This piece closes the inlet side of a centrifugal fan wheel that turns at 2,400 rpm in a sprayer, and ties the free edges of its ten blades together. The blades are 3 mm thick and 110 mm long, centred on a 200 mm radius at equal angles and turned 40° from the radial line; each has a tab in the middle of its edge, 50 mm long, 3 mm thick and 3 mm high. Air enters through a fixed mouth of 270 mm bore that ends 11 mm from the wheel, the casing leaves a circle of 700 mm free inside but takes the finished wheel in through an opening of 520 mm, the air carries damp and spray residue, and 40 are needed yearly.

A flat ring does the job, laser-cut from 3 mm S235, which welds to the blades and needs no forming tool.

The blades fix its width. Leaning by 40°, they reach from a radius of 162 mm to 245 mm. The ring runs from 155 to 250 mm, so it covers both ends with 5 to 7 mm to spare, and at 500 mm across it passes the casing's opening with 10 mm all round. Its 310 mm eye is wider than the 270 mm inlet and doesn't throttle it.

Ten slots of 50.2 × 3.2 mm take the tabs with 0.1 mm of play all round. They place the blades and centre the ring, so no welding jig has to. The tabs end flush with the outer face and are welded there.

At the rim the speed is 63 m/s. A free ring would see 7,850 × 63² = 31 MPa, which leaves ample room for the blades' pull. The wheel is painted, and balanced as a whole.

The model, in build123d:

```python
"""Impeller shroud."""

import math
from build123d import *

WRAP_T = 3
IMPELLER_D = 500
EYE_D = 310
BLADES = 10
BLADE_AT = 200
BLADE_LEAN = 40
BLADE_TAB = 50
UP = (0, 0, 1)
CUT = Mode.SUBTRACT


def polar(radius, angle, centre=(0, 0)):
    return centre[0] + radius * math.cos(math.radians(angle)), centre[1] + radius * math.sin(math.radians(angle))


def outline(points):
    """A face through corners (x, y) or (x, y, radius)."""
    face = Face(Wire.make_polygon([p[:2] for p in points]))
    for x, y, radius in (p for p in points if len(p) == 3):
        face = face.fillet_2d(radius, [face.vertices().sort_by_distance((x, y, 0))[0]])
    return face if face.normal_at().Z > 0 else -face


def rectangle(x0, x1, y0, y1, radius=0):
    return [(x, y, radius) if radius else (x, y) for x, y in ((x0, y0), (x1, y0), (x1, y1), (x0, y1))]


def pad(points, thickness, plane=Plane.XY, mode=Mode.ADD):
    extrude(plane * outline(points), thickness, dir=plane.z_dir, mode=mode)


def turned(profile, mode=Mode.ADD):
    """Revolves corners (radius, z) about z."""
    revolve(Plane.XZ * outline(profile), Axis.Z, mode=mode)


def blade_slots(depth):
    """The blades' tabs stand in these, and so centre the shroud on the wheel."""
    for angle in range(0, 360, 360 // BLADES):
        pad(rectangle(-BLADE_TAB / 2 - 0.1, BLADE_TAB / 2 + 0.1, -WRAP_T / 2 - 0.1, WRAP_T / 2 + 0.1), depth, Plane((*polar(BLADE_AT, angle), 0), (*polar(1, angle - BLADE_LEAN), 0), UP), CUT)


with BuildPart() as shroud:
    turned(rectangle(EYE_D / 2, IMPELLER_D / 2, 0, WRAP_T))
    blade_slots(WRAP_T)

result = shroud.part
```
